Six motor plugs and an earth bar have to be held inside the round base of a robot arm, where a hand can reach them from below. With the base's centre as the datum, two posts with M4 threads end at x = ±44, y = −32 mm, and the wall stands at 70 mm radius; each plug is 9.6 × 14 mm with a rim 17 mm long and snaps into a 3 mm sheet, and the earth bar is 62 × 6 mm with M3 screws 54 mm apart. The only load is the push on one plug at a time, and 300 a year are needed.

The plugs' barbs fix the sheet at 3 mm, and everything lies in one plane, so this is a flat laser-cut plate of 5052 aluminium with two M3 threads added for the earth bar.

The plugs stand in one row at 13 mm pitch, on y = −42. Their windows are 9.9 × 14.3 mm, 0.15 mm larger on each side than a plug, and leave bars of 3.1 mm between them. The row fits between the posts, so each push is carried at both ends.

The earth bar lies in front of the row at y = −55.5, so the short earth cores reach it directly.

The plate is 100 mm wide at the posts and tapers to 62 mm at the front edge. Full-width front corners would hit the round wall; tapered, the plate stays at least 1.5 mm inside it.

CAD program (CadQuery, mm):

```python
"""Plug plate."""

import cadquery as cq

SHEET = 3
PLUG_POSTS = [(-44, -32), (44, -32)]
MOTOR_PLUG = dict(w=9.6, h=14)
MOTOR_PLUGS = [(13 * (k - 2.5), -42) for k in range(6)]
EARTH_BAR = dict(y=-55.5, length=62, screws=(-27, 27))
CLEARANCE = {3: 3.4, 4: 4.5, 5: 5.5, 6: 6.6}


def make_plug_plate():
    """Holds the six motors' plugs and the earth bar inside the base."""
    (u, v), w, h = PLUG_POSTS[1], MOTOR_PLUG["w"] + 0.3, MOTOR_PLUG["h"] + 0.3
    right = [(EARTH_BAR["length"] / 2, EARTH_BAR["y"] - 5.5), (u + 6, v - 7), (u + 6, v + 6)]
    bracket = (
        cq.Workplane("XY")
        .polyline(right + [(-x, y) for x, y in reversed(right)])
        .close()
        .extrude(SHEET)
        .edges("|Z and (not <Y) and (not >Y)")
        .fillet(6)
        .edges("|Z and <Y")
        .fillet(4)
        .edges("|Z and >Y")
        .fillet(5)
    )
    windows = (
        cq.Workplane("XY")
        .pushPoints(MOTOR_PLUGS)
        .rect(w, h)
        .extrude(SHEET)
        .edges("|Z")
        .fillet(0.5)
    )
    return (
        bracket.cut(windows)
        .faces(">Z")
        .workplane(origin=(0, 0, 0))
        .pushPoints(PLUG_POSTS)
        .hole(CLEARANCE[4])
        # earth bar screws
        .faces(">Z")
        .workplane(origin=(0, 0, 0))
        .pushPoints([(x, EARTH_BAR["y"]) for x in EARTH_BAR["screws"]])
        .hole(3)
    )


result = make_plug_plate()
```
